The wearer of a lifting suit has a stop switch and a button in a small box on his left shoulder strap. This part fixes the box to the strap and closes its back. One per suit, 100 a year.

The origin lies on the strap's outer face; x runs down the strap, z away from the chest.
- The strap is padded and wider than the box. Its outer face curves over the collarbone with a radius of 164 mm.
- Webbing, 25 × 1.5 mm, is sewn down the strap's middle and can be left loose under the box.
- Box: 64 × 36 mm outside with 4 mm corners, open toward the strap, its rim at z 5.5. The roof's inner face is at z 34, with M3 screw holes at x −5, y ±11.5.
- Inside the box, the switch (22 mm across its nut) is centred at x 14 and the button (17.3 mm) at x −18.
- The switch is struck with the palm and pulled out to reset. Sweat and rough handling.

The switch is pulled as well as struck, so the base must be captive on the strap. The webbing does this: it passes through a 26 mm wide channel under the base and over a cross-bar 16 mm wide and 1.5 mm thick. Stitches on both sides of the bar stop the box from sliding.

The underside is hollowed to the strap's 164 mm radius. A blow on the switch then spreads along both side walls, which are 5 mm thick, and doesn't rock the box. Above the channel a 2 mm plate closes the box's back.

Two 8 mm posts rise 28.5 mm to the box's roof, between switch and button and clear of both nuts. They hold M3 inserts, and they back up the roof when the switch is hit.

A bar inside a curved channel would need slides in a mould. Printed in PA12 powder, it comes out in one piece, and is dyed black.

The part in FreeCAD (millimetres):

```python
"""Control base."""

import FreeCAD as App
import Part
from FreeCAD import Vector

WALL = 2
POST_D, INSERT_D, INSERT_L = 8, 4, 5  # for M3 heat-set inserts
YOKE_T = 2
YOKE_Z = (242, 309)
CONTROL_SIZE, CONTROL_Z, CONTROL_R = (64, 36), (5.5, 36), 4
CONTROL_LOOP = (-22, -6)
CONTROL_SCREWS = [(-5, -11.5), (-5, 11.5)]
WEB_T = 1.5
WEB_W = 25
SHOULDER_T = 4


def rounds(spots, d, z0, z1):
    """Cylinders from z0 to z1: posts, or holes when subtracted."""
    return [Part.makeCylinder(d / 2, abs(z1 - z0), Vector(x, y, min(z0, z1))) for x, y in spots]


def brick(x, y, z):
    return Part.makeBox(*(abs(b - a) for a, b in (x, y, z)), Vector(min(x), min(y), min(z)))


def both(half):
    return (-half, half)


STRAP_ROOT_Z = YOKE_Z[1] - YOKE_T - SHOULDER_T / 2
SHOULDER_PATH = [((386, -27, STRAP_ROOT_Z), 48, 0), ((432, -27, STRAP_ROOT_Z), 48, 12), ((478, -72, 258), 70, 60), ((534, -94, 196), 74, 150),
                 ((558, -102, 112), 68, 160), ((534, -98, 6), 60, 30), ((468, -98, -32), 54, 0)]  # middle, width and radius
COLLAR_BEND = SHOULDER_PATH[4][2] + SHOULDER_T

(floor, top), (length, width) = CONTROL_Z, CONTROL_SIZE


def over_strap(lift):
    return Part.makeCylinder(COLLAR_BEND + lift, 2 * width, Vector(0, -width, -COLLAR_BEND), Vector(0, 1, 0))


base = brick(both(length / 2), both(width / 2), both(floor))
base = base.makeFillet(CONTROL_R, [e for e in base.Edges if e.BoundBox.ZLength > floor])
base = base.cut(brick(both(length), both(WEB_W / 2 + 0.5), (-floor, floor - WALL)))
loop = brick(CONTROL_LOOP, both(width / 2), both(floor)).common(over_strap(WEB_T))
base = base.fuse(loop).removeSplitter()
base = base.cut(over_strap(0))
base = base.multiFuse(rounds(CONTROL_SCREWS, POST_D, floor, top - WALL)).removeSplitter()
for hole in rounds(CONTROL_SCREWS, INSERT_D, top - WALL - INSERT_L - 2, top):
    base = base.cut(hole)

result = base.removeSplitter()
Part.show(result)
```
